- Covers the lit eyes on the face of a ball-shaped toy. The dots of light must show clearly, and the parts behind must not be seen when the lights are off.
- Datum: ball centre; radii and lengths in mm.
- Front shell: from radius 58 to radius 60, with an opening 59.4 wide and 27.4 high, corners 10.2, centred 9.5 above the ball's centre.
- Dot mask behind: 58 × 26, curved to radius 56.7, pressed outward by foam.
- It is put in from inside the shell. It must not come out in a fall from 0.75 m or under a child's fingers.
- Yearly need: 60,000.

Smoked polycarbonate answers both wishes: light passes, the dark parts behind disappear, and it doesn't shatter in a fall. It is injection moulded with both faces polished.

The pane is 59 × 27 mm with 10 mm corners, which leaves 0.2 mm all round in the opening. Its outside follows a radius of 59.7 mm, so its edge lies 0.3 mm below the shell's and gives a fingernail nothing to lift. Its middle can still scrape on a flat table. The inside follows the mask at 56.7 mm. Both faces share one centre, so the pane is 3 mm thick everywhere and the dots are hardly distorted.

A flange 2.2 mm wide runs all round behind the shell, with its front at radius 58 against the shell's inner face. The window can't fall outward, and the foam behind the mask keeps it pressed home without screws or glue. I gate it on the flange, where the mark is covered.

The model, in CadQuery:

```python
"""Eye window. The origin is the ball's centre; y is up, and z points out of the face."""

import cadquery as cq

WALL = 2
R = 60
R_IN = R - WALL
VISOR_W, VISOR_H, VISOR_CORNER, EYE_Z = 59, 27, 10, 9.5
VISOR_R, VISOR_IN, VISOR_FLANGE = 59.7, 56.7, 2.2


def globe(radius):
    return cq.Workplane(cq.Plane((0, 0, 0), xDir=(0, 0, -1), normal=(1, 0, 0))).sphere(radius)


def pad(spot, z0, z1, w, h, corner):
    """A block with round corners: w by h, from z0 to z1."""
    return (
        cq.Workplane("XY", origin=(*spot, z0))
        .rect(w, h)
        .extrude(z1 - z0)
        .edges("|Z")
        .fillet(corner)
    )


visor = pad((0, EYE_Z), R / 2, R, VISOR_W, VISOR_H, VISOR_CORNER).intersect(globe(VISOR_R))
flange = pad(
    (0, EYE_Z), R / 2, R, VISOR_W + 2 * VISOR_FLANGE, VISOR_H + 2 * VISOR_FLANGE, VISOR_CORNER + VISOR_FLANGE
).intersect(globe(R_IN))

result = visor.union(flange).cut(globe(VISOR_IN))
```
